- Takes the drive from a gear motor's shaft to two equal gears in a pool robot. Two per robot, 60,000 a year.
- Datum: the gears' inner face, outward positive.
- Both mating gears: 32 teeth, module 2, 20°, 10.5 mm face, centres 64 mm away; ratio 1:1.
- Shaft: 8 mm, ends at +4.5, tapped M4 for a 10 mm screw, head 8 mm wide and 3.1 high.
- Cross pin: 3 × 20 mm, through the shaft at −7.5.
- A fixed bush flange ends at −10.5; the chassis wall begins at about +12.
- Peak torque 1.2 N m, reversing often, 120 rpm, in water.

The torque reverses every time the robot turns, so I don't trust a clamped face or a small flat in plastic. The cross pin carries it instead. It stands out 6 mm on each side of the shaft, at a mean radius of 7 mm: 1.2/0.014 = 86 N a side, or about 5 MPa on the pin's projected area. Acetal takes that, and it doesn't swell in water.

The hub reaches back to −10, half a millimetre short of the bush, and is widened into an oblong round the pin's slot. The slot is open toward the motor, so the gear slides on over the fitted pin.

A 3 mm wall at the shaft's end is clamped by the screw. It sets the gear's position, and the screw does nothing more. The head sinks into a recess and stays clear of the chassis wall.

With 32 teeth and a 10.5 mm face the gear matches its neighbours. Recesses on both sides leave a 3 mm web, for even cooling.

The part in CadQuery (millimetres):

```python
"""Motor pinion. The shaft's cross pin lies in a slot of the hub and carries the torque; the end screw only keeps the gear on."""

import math
import cadquery as cq

WALL = 3
DRAFT = math.tan(math.radians(1))
SLIGHT = math.tan(math.radians(0.6))  # ribs, bores and teeth
MODULE = 2
GEAR_TEETH = 32
BACKLASH = 0.4
GEAR_X, GEAR_FACE = 141.5, 10.5
CARRIER_X = 104
MOTOR_SHAFT = 8
PIN_D, PIN_LENGTH, PIN_AT = 3, 20, 30  # the cross pin of a motor pinion, from the motor's face
DRIVE_SHAFT_LENGTH = 42


def oblong(grow):
    """The outline of the pin's slot, moved outward by grow."""
    return (
        cq.Sketch()
        .rect(PIN_LENGTH + 0.6 + 2 * grow, PIN_D + 2 * grow)
        .vertices()
        .fillet(0.5 + grow)
    )


def tapered(w0, w1, grow0, grow1):
    """A drafted prism from w0 to w1; the slot's outline grows by grow0 and grow1 at the two ends."""
    return (
        cq.Workplane("XY", origin=(0, 0, w0))
        .placeSketch(oblong(grow0), oblong(grow1).moved(cq.Location(cq.Vector(0, 0, w1 - w0))))
        .loft(ruled=True)
    )


def post(w0, w1, d, draft):
    """A round boss or hole of diameter d at w0, which widens by draft a side toward w1."""
    length = abs(w1 - w0)
    way = cq.Vector(0, 0, math.copysign(1, w1 - w0))
    return cq.Workplane(obj=cq.Solid.makeCone(d / 2, d / 2 + draft * length, length, cq.Vector(0, 0, w0), way))


def turned(profile):
    """A profile (radius, height) revolved about Z."""
    return cq.Workplane("XZ").polyline(profile).close().revolve(360, (0, 0, 0), (0, 1, 0))


def teeth(count, z, thin, tip, root):
    """An involute outline, 20 degrees, with a tooth on +X and each flank set back by thin."""
    pitch = MODULE * count / 2
    base = pitch * math.cos(math.radians(20))

    def involute(r):
        return math.sqrt(max(r * r / base**2 - 1, 0)) - math.acos(min(base / r, 1))

    def spot(k, r, way):
        half = math.pi / count / 2 - thin / pitch + involute(pitch) - involute(r)
        angle = 2 * math.pi * k / count + way * half
        return (r * math.cos(angle), r * math.sin(angle))

    start = base  # the root lies below the base circle
    middle = start + 0.45 * (tip - start)
    wire = cq.Workplane("XY", origin=(0, 0, z)).moveTo(*spot(0, root, -1))
    for k in range(count):
        if k:
            wire = wire.lineTo(*spot(k, root, -1))
        wire = (
            wire.lineTo(*spot(k, start, -1))
            .threePointArc(spot(k, middle, -1), spot(k, tip, -1))
            .lineTo(*spot(k, tip, 1))
            .threePointArc(spot(k, middle, 1), spot(k, start, 1))
            .lineTo(*spot(k, root, 1))
        )
    return wire.close().val()


def spur(count, face):
    pitch = MODULE * count / 2
    outlines = [
        teeth(count, z, BACKLASH / 4 + z * SLIGHT, pitch + MODULE - z * SLIGHT, pitch - 1.25 * MODULE - z * SLIGHT)
        for z in (0, face)
    ]
    return cq.Workplane(obj=cq.Solid.makeLoft(outlines, True))


def gear_blank(hub):
    return (
        spur(GEAR_TEETH, GEAR_FACE)
        .cut(turned([(hub, -1), (27, -1), (26.8, 3.75), (hub + 0.2, 3.75)]))
        .cut(turned([(hub, GEAR_FACE + 1), (27, GEAR_FACE + 1), (26.8, 6.75), (hub + 0.2, 6.75)]))
    )


end, mouth = CARRIER_X + DRIVE_SHAFT_LENGTH - GEAR_X, CARRIER_X + PIN_AT - 2.5 - GEAR_X
gear = (
    gear_blank(7)
    .union(post(1, mouth, 14, -SLIGHT))
    .union(tapered(mouth, 4, 2.4, 2.55))
    .cut(post(end + WALL, GEAR_FACE + 1, 8.5, DRAFT))
    .cut(post(end, mouth - 1, MOTOR_SHAFT + 0.04, SLIGHT))
    .cut(tapered(mouth - 1, 3, 0.08, -0.06))
    .cut(post(mouth, mouth + 0.6, MOTOR_SHAFT + 1.2, -0.9))
    .cut(cq.Workplane("XY").circle(4.3 / 2).extrude(GEAR_FACE))
)

result = gear
```
